Background: a machine mover runs on free-turning rollers with bonded polyurethane treads. Eight of them sit in a unit that is placed from a hand cart, so every kilogram counts.

What the core must suit:

- Tread: bore 144 mm, width 76 mm, cast on afterwards.
- Two sealed ball bearings with C4 clearance, 40 × 90 × 23 mm, one flush with each side face.
- A loose spacer tube between their inner rings, 50 mm outside, 41 mm bore and 30 mm long. A 40 mm axle is later pushed through blind.
- Load 12.5 kN radially, and up to 13.8 kN sideways when the vehicle turns on the spot.
- Up to 60 °C after long runs.
- Mass no more than 3 kg.

480 cores are needed a year.

In steel this core would weigh about 6.4 kg. Aluminium 6061-T6 brings it to 2.2 kg.

Aluminium grows more than the bearings when warm: from 20 to 60 °C a seat gains 90 × 0.0000116 × 40 = 0.042 mm on its bearing. The seats are drawn at 89.95 mm, 0.05 tight on a bearing of full size, which keeps 0.008. But a bearing may be 0.015 under size, and the press fit alone then leaves it 0.007 loose at 60 °C, so that its outer ring creeps in the seat. A smaller seat is no cure: a little over half of the tightness closes the bearing, 0.027 of 0.05, and C4 clearance may be as little as 0.028. So the seats are turned to 89.95 to 89.97 mm and no smaller, no bearing with less clearance may go in, and the bearings are pressed in with a high-strength retaining compound, kept off their seals. At 60 °C the loosest pair then lacks 0.027 mm of fit, which pulls at the bond with about 4 MPa; it bears over 10. The heat that frees such a bond would spoil the tread, so a roller with a worn bearing is changed whole. Each seat is 23 mm deep and ends on a shoulder 5 mm high. The bearing's edge is rounded by 1.5 mm, so side thrust presses that shoulder only from 80 to 87 mm across, with 13,800 / 918 mm² = 15 MPa.

Between the shoulders the bore is 80 mm, which removes metal that carries little. One rib stays in the middle, 6 mm wide with a 52 mm bore. It lets the spacer drop by only 1 mm, so the axle's chamfer still finds its way in.

At 480 a year, turning from hollow bar wastes less than boring solid bar. One seat is cut from each side. The outside is knurled for the tread.

The part in FreeCAD (millimetres):

```python
"""Narrow roller core."""

import FreeCAD as App
import Part
from FreeCAD import Vector

LEAD = 0.8  # lead-in chamfer of bores and shaft ends
CORE_D = 144
NARROW_W = 76
AXLE_D = 40
FREE_BEARING = (AXLE_D, 90, 23)  # 6308
SEAT_TIGHT = 0.05  # seats turned to 89.95 to 89.97; the C4 bearings are pressed in with retaining compound
SHOULDER = 5
RIB_D, RIB_W = 52, 6  # a rib in the core keeps the spacer in line for the axle
UP = Vector(0, 0, 1)
DOWN = Vector(0, 0, -1)
FACES = ((Vector(0, 0, NARROW_W), DOWN), (Vector(0, 0, 0), UP))  # centre, direction into the core


def holes(d, depth):
    return [Part.makeCylinder(d / 2, depth, centre, inward) for centre, inward in FACES]


def bores(d, depth):
    """Fitting bores with a lead-in."""
    leads = [Part.makeCone(d / 2 + LEAD, d / 2, LEAD, centre, inward) for centre, inward in FACES]
    return holes(d, depth) + leads


seat = FREE_BEARING[1] - SEAT_TIGHT
p = Part.makeCylinder(CORE_D / 2, NARROW_W)
p = p.cut(Part.makeCylinder(RIB_D / 2, NARROW_W))
for tool in holes(FREE_BEARING[1] - 2 * SHOULDER, (NARROW_W - RIB_W) / 2) + bores(seat, FREE_BEARING[2]):
    p = p.cut(tool)

result = p.removeSplitter()
Part.show(result)
```
